- Lower half of a fixed, hollow, arm-shaped pod on the left flank of a street robot. It completes a human outline; nothing moves.
- Datum: robot's centre line and floor, y to the rear.
- Upper half: ends in a flat cut at z 940, from y −72 to 66. Its outer face there is 237 mm from the centre line, with 9 mm bevelled edges. The two must look like one bent arm.
- Robot's flank: a curved shell, about 181 mm out at z 940 and 204 mm at z 752. Two 4.2 mm thread-forming screws come through it from inside, at (y −5, z 905) and (y −42, z 835).
- Stay above z 735, so that the waist lamps below remain in view.
- Street sound must reach a microphone in the pod's hollow; rain that gets in must run out.
- People push on it with up to 150 N.
- Yearly need: 100.

A left-handed hollow shape at 100 a year doesn't pay for a mould, so it is sintered in PA12, smoothed and painted. The wall is 3 mm.

The top is open and cut flat at 940 mm, with the section and bevel of the upper half. From there the arm narrows and bends forward to a point at 752 mm. The outer face turns inward below 800 mm, like a wrist. The back is trimmed to the flank's own curve with 0.05 mm of clearance, so it closes without a visible gap.

Two 11 mm bosses take the screws in 3.4 mm holes. They run right across to the outer wall, so a push goes through them into the flank and doesn't dent the face.

A 34 × 5 mm slot lets sound in. Water leaves by a 4 mm hole low in the wrist face, at y −66, z 762. Its lower edge lies 3 mm above the bottom of the hollow, so all but a drop or two runs out. Further up the same face, at y −50, z 788, it would lie 29 mm above the bottom, and about 10 ml of rain would stay in the tip.

The part in CadQuery (millimetres):

```python
"""Left forearm."""

import math
import cadquery as cq

WALL = 3
TORSO = ((723, 8.5, 208, 281, 263, 2.5), (1167, 14.5, 152, 225, 231, 2.6))
POD_KNEE, POD_BEVEL = 940, 9
FOREARM = ((66, POD_KNEE), (-72, POD_KNEE), (-62, 918), (-72, 752), (-30, 784), (34, 875))
FOREARM_FACE = ((800, 232), (POD_KNEE, 237))
WRIST_FACE = ((752, 212), (800, 232))
POD_SLOT_AT = (-24, 866)
POD_DRAIN = (-66, 762)  # in the tip of the hollow, so that no rain stands there
FOREARM_SCREWS = ((-5, 905), (-42, 835))


def tan(degrees):
    return math.tan(math.radians(degrees))


def polar(radius, degrees):
    return radius * math.cos(math.radians(degrees)), radius * math.sin(math.radians(degrees))


def seam(row, lift=0):
    """The plane of an oval seam."""
    normal = cq.Vector(0, -tan(row[1]), 1).normalized()
    return cq.Plane(cq.Vector(0, 0, row[0]) + normal * lift, (1, 0, 0), normal)


def oval(z, slope, half, front, rear, fullness):
    points = []
    for k in range(48):
        c, s = polar(1, 90 + 7.5 * k)
        r = (abs(c) ** fullness + abs(s) ** fullness) ** (-1 / fullness)
        y = (rear - front) / 2 + (rear + front) / 2 * r * s
        points.append(cq.Vector(half * r * c, y, z + y * tan(slope)))
    return points


def skin(rows, inset=0):
    """The solid body within a shell's outer face, or inset from it; it runs on below the lowest seam."""
    low, high = [oval(*row) for row in rows]

    def place(i, v):
        return low[i % 48] + (high[i % 48] - low[i % 48]) * v

    sections = []
    for v, plane in ((0, seam(rows[0], -110)), (1, seam(rows[1], -inset))):
        points = []
        for i in range(48):
            rise = place(i, v + 0.01) - place(i, v - 0.01)
            p = place(i, v) - (place(i + 1, v) - place(i - 1, v)).cross(rise).normalized() * inset
            points.append(p + rise * ((plane.origin - p).dot(plane.zDir) / rise.dot(plane.zDir)))
        ways = [
            (points[(i + 1) % 48] - points[i - 1]) * (2 / 3) - (points[(i + 2) % 48] - points[i - 2]) * (1 / 12)
            for i in range(48)
        ]
        sections.append([
            cq.Edge.makeSpline(
                [points[(i + k) % 48] for k in range(5)],
                tangents=[ways[i], ways[(i + 4) % 48]],
                parameters=[0, 1, 2, 3, 4],
                scale=False,
            )
            for i in range(2, 48, 4)
        ])
    sides = [cq.Face.makeRuledSurface(a, b) for a, b in zip(*sections)]
    ends = [cq.Face.makeFromWires(cq.Wire.assembleEdges(edges), []) for edges in sections]
    return cq.Solid.makeSolid(cq.Shell.makeShell(sides + ends))


def spot(body, y, z):
    """The plane that touches a shell's outside at that place on the robot's left."""
    start = cq.Vector(800, y, z)
    line = cq.Edge.makeLine(start, cq.Vector(0, y, z))
    point = max((v.Center() for v in line.intersect(body).Vertices()), key=lambda p: p.x)
    normal = body.facesIntersectedByLine(start, cq.Vector(-1, 0, 0))[0].normalAt(point)
    return cq.Plane(point, cq.Vector(0, 0, 1).cross(normal), normal)


def peg(plane, d, start, end):
    return cq.Workplane(plane).workplane(offset=start).circle(d / 2).extrude(end - start)


def outlined(points, grow):
    """The corners of a counterclockwise polygon, moved out by grow."""
    corners = []
    for k, p in enumerate(points):
        a = (p - points[k - 1]).normalized()
        b = (points[(k + 1) % len(points)] - p).normalized()
        corners.append(p + (a - b) * (grow / a.cross(b).z))
    return corners


def pod_face(line, lift=0):
    """The plane of a pod's outer face on the robot's left; its x runs to the rear."""
    (z0, x0), (z1, x1) = line
    normal = cq.Vector(z1 - z0, 0, x0 - x1).normalized()
    return cq.Plane(cq.Vector(x0, 0, z0) + normal * lift, (0, 1, 0), normal)


def on_pod(line, y, z):
    (z0, x0), (z1, x1) = line
    return cq.Plane((x0 + (x1 - x0) * (z - z0) / (z1 - z0), y, z), (0, 1, 0), (z1 - z0, 0, x0 - x1))


def pod_body(inset):
    """A pod's half, with bevelled edges; it runs on past the knee."""
    points = [cq.Vector(*p) for p in FOREARM]
    for k, near in ((0, -1), (1, 2)):
        p, q = points[k], points[near]
        points[k] = p + (p - q) * (30 / (p - q).y)

    def ring(grow, plane):
        o, n = plane.origin, plane.zDir
        return cq.Wire.makePolygon(
            [
                cq.Vector(o.x - ((p.x - o.y) * n.y + (p.y - o.z) * n.z) / n.x, p.x, p.y)
                for p in outlined(points, grow)
            ],
            close=True,
        )

    bevel = POD_BEVEL - 0.6 * inset
    body = cq.Solid.makeLoft(
        [
            ring(-inset, cq.Plane((130 - inset, 0, 0), (0, 1, 0), (1, 0, 0))),
            ring(-inset, pod_face(FOREARM_FACE, -inset - bevel)),
            ring(-inset - bevel, pod_face(FOREARM_FACE, -inset)),
        ],
        True,
    )
    beyond_wrist = cq.Workplane(pod_face(WRIST_FACE, -inset)).rect(600, 600).extrude(100)
    return cq.Workplane(obj=body).cut(beyond_wrist)


def pod_half(screws):
    part = pod_body(0).cut(pod_body(WALL))
    torso = skin(TORSO)
    for y, z in screws:
        plane = spot(torso, y, z)
        part = part.union(peg(plane, 11, -3, 90).intersect(pod_body(1)))
        part = part.cut(peg(plane, 3.4, -3, 13))
    above_knee = cq.Workplane("XY", origin=(0, 0, POD_KNEE)).rect(600, 600).extrude(100)
    return part.cut(above_knee).cut(cq.Workplane(obj=skin(TORSO, -0.05)))


def make_left_forearm():
    slot = (
        cq.Workplane(on_pod(FOREARM_FACE, *POD_SLOT_AT))
        .workplane(offset=-4)
        .placeSketch(cq.Sketch().rect(34, 5).vertices().fillet(2))
        .extrude(5)
    )  # sound slot
    drain = peg(on_pod(WRIST_FACE, *POD_DRAIN), 4, -4, 1)
    return pod_half(FOREARM_SCREWS).cut(slot).cut(drain)


result = make_left_forearm()
```
